A laser scanner looks out through a slot in the end wall of a vehicle. We need the pieces that close the slot's back to left and right of it. Zero is the middle of the end wall's outer face; "back" runs inward.

The wall is 2 mm sheet, and its opening is 510 mm wide and 26 mm high. Flat steel floor and roof plates lie level with the opening's edges. They reach 86 mm back within 64 mm of the middle, tapering to 24 mm back at 263 mm out. The scanner's round optics, 54 mm across, stand 33 mm back on the centreline and are slid in from behind between the two pieces. No ray that leaves through the opening may be blocked. There is no load beyond a knock by hand. 240 a year, two per slot.

Each piece has to run from the opening's end to just beside the scanner, and stay behind its rays. One strip of 2 mm DC01 with a single fold does this. It is laser-cut, folded and welded between floor and roof.

The short leg starts against the end wall's inner face, 2 mm back, and runs to 16 mm back, level with the opening's end at 255 mm. From there the long leg slopes to 70 mm back at 32 mm from the middle. Everything on it lies behind the rays that clear the opening's edge.

Two such pieces leave a 64 mm gap, so the 54 mm optics pass with 5 mm on each side. The strip is 26 mm high, the full height of the slot. It has no holes and is the same either way up, so one piece turned over serves the other side.

CAD program (build123d, mm):

```python
"""Slot wall, as it stands on the +X side. The origin is the middle of the vehicle's length, at half the slot's height: the end wall's outer face lies at y = -1160, and back is +Y."""

from build123d import *

LENGTH = 2320
SKIN, BEND = 2, 2  # sheet and its inner bend radius
NOSE = -LENGTH / 2
SLOT_W, SLOT_Z = 510, (98, 124)
SLOT_END = 16
SLOT_DEPTH = 70
SLOT_THROAT = 32


def bent_strip(plane, path, thickness=SKIN, radius=BEND):
    """Section of bent sheet: path runs along one face, and the metal lies to its left."""
    points = [Vector(*p) for p in path]
    lefts = [Vector(0, 0, 1).cross((b - a).normalized()) for a, b in zip(points, points[1:])]
    mitres = [lefts[0], *((a + b) / (1 + a.dot(b)) for a, b in zip(lefts, lefts[1:])), lefts[-1]]
    backs = [p + m * thickness for p, m in zip(points, mitres)]
    with BuildSketch(plane, mode=Mode.PRIVATE) as sketch:
        with BuildLine():
            Polyline(*points, *backs[::-1], close=True)
        make_face()
        for k, (a, b) in enumerate(zip(lefts, lefts[1:]), 1):
            inner, outer = (backs[k], points[k]) if a.cross(b).Z > 0 else (points[k], backs[k])
            fillet(sketch.vertices().sort_by_distance(inner)[0], radius)
            fillet(sketch.vertices().sort_by_distance(outer)[0], radius + thickness)
    return sketch.sketch


with BuildPart() as wall:
    extrude(bent_strip(Plane.XY, [(SLOT_THROAT, NOSE + SLOT_DEPTH), (SLOT_W / 2, NOSE + SLOT_END), (SLOT_W / 2, NOSE + SKIN)]), amount=(SLOT_Z[1] - SLOT_Z[0]) / 2, both=True)

result = wall.part
```
